A pressurised water tube has to pass through the thin lid of a hot tank. This fitting makes the passage; each brewer has two, so 6,000 are needed a year.

- Lid: 1.2 mm stainless, 11.5 mm hole.
- Seal under the lid: bonded ring, 17 mm outside, 11.1 mm bore, 1.5 mm thick.
- Above the lid: a 7/16-20 jam nut, 6.35 mm high.
- Above that: a 7/16-20 compression nut that needs 8 mm of thread. Its ferrule seats in a 40° cone, and its 6.35 mm tube enters 6 mm. On the second fitting a valve's swivel nut uses the same thread and cone.
- From below: a 6.35 mm stainless tube, joined for good.
- It must be held against turning while the nuts are tightened: from below for the jam nut and the valve's nut, but from above the lid for the compression nut, which is tightened with the lid already on the tank.
- 6.2 bar inside; drinking water at up to 96 °C on both sides.

The fitting is a threaded stud with a spanner head below the lid, so hexagon bar gives the head without milling. It is stainless 304, like the tube, turned at both ends; only two spanner flats on the stud are milled. The hexagon is 15.875 mm across flats and 8 mm high, and its upper face presses the seal.

The stud is 22 mm long. Seal and lid take 2.7 mm, the jam nut 6.35 mm and the compression nut 8 mm. The remaining 4.9 mm keeps the two nuts apart and holds the flats.

Without the flats nothing would hold the stud while the compression nut is tightened, for the hexagon is then shut in the tank. They are 9 mm across, for a spanner 4 mm thick, and leave 2 mm of wall round the bore.

The first 2 mm of the stud is a plain land of 11 mm diameter, which centres the seal and reaches 0.5 mm into the lid's hole to centre the stud there too. The thread relief, 9.4 mm in diameter, would let the seal slip 0.85 mm off centre if it lay at the root, so that about 1 mm of the seal's soft inner lip could lie under the lid's hole and leak. On the land the seal slips 0.05 mm, which leaves 0.25 mm of the lip there, or 0.5 mm with the stud hard against the side of the hole. The relief lies above the land, from 2 to 4 mm. The jam nut keeps 5 mm of thread, four turns, which is enough to clamp the seal.

The upper end has a 6.5 mm socket, 6 mm deep, opening into the 40° cone at 8.1 mm. The lower end has a socket of the same bore and depth, where the tube is brazed with 0.15 mm of clearance on the diameter for the filler. A 5 mm bore between them leaves a step that stops both tubes.

The model, in FreeCAD:

```python
"""Coil fitting."""

import math

import FreeCAD as App
import Part
from FreeCAD import Vector

UNF = 11.112
STUD_L, UNDERCUT_D, UNDERCUT_W, HEX, HEX_H = 22, 9.4, 2, 15.875, 8
LAND_D, LAND_L = 11, 2  # centres the seal, and the stud in the lid's hole
FLATS_AF, FLATS_Z, FLATS_L = 9, 9, 5  # between the nuts; the spanner comes in from the brewer's front, along y
SOCKET_D, SOCKET_L, WATER_D, CONE_D, CONE_L = 6.5, 6, 5, 8.1, 2.2  # the ferrule seats in a 40 degree cone
STUD = [(LAND_D / 2, 0), (LAND_D / 2, LAND_L), (UNDERCUT_D / 2, LAND_L), (UNDERCUT_D / 2, LAND_L + UNDERCUT_W),
        (UNF / 2, LAND_L + UNDERCUT_W), (UNF / 2, STUD_L - 1), (UNF / 2 - 1, STUD_L)]
SOCKET = [(SOCKET_D / 2, STUD_L - SOCKET_L), (SOCKET_D / 2, STUD_L - CONE_L), (CONE_D / 2, STUD_L)]


def turned(points):
    """Revolves a half section that is closed along the z axis."""
    section = [(0, points[0][1]), *points, (0, points[-1][1]), (0, points[0][1])]
    face = Part.Face(Part.makePolygon([Vector(x, 0, z) for x, z in section]))
    return face.revolve(Vector(0, 0, 0), Vector(0, 0, 1), 360)


beside_flats = [
    Part.makeBox(UNF, 2 * UNF, FLATS_L, Vector(x, -UNF, FLATS_Z))
    for x in (FLATS_AF / 2, -FLATS_AF / 2 - UNF)
]

corner_r = HEX / 2 / math.cos(math.pi / 6)
corners = [
    Vector(corner_r * math.cos(i * math.pi / 3), corner_r * math.sin(i * math.pi / 3), -HEX_H)
    for i in range(6)
]
hexagon = Part.Face(Part.makePolygon(corners + corners[:1])).extrude(Vector(0, 0, HEX_H))

water = Part.makeCylinder(WATER_D / 2, HEX_H + STUD_L, Vector(0, 0, -HEX_H))
lower_socket = Part.makeCylinder(SOCKET_D / 2, SOCKET_L, Vector(0, 0, -HEX_H))

result = hexagon.fuse(turned(STUD))
for tool in [turned(SOCKET), *beside_flats, water, lower_socket]:
    result = result.cut(tool)
result = result.removeSplitter()
Part.show(result)
```
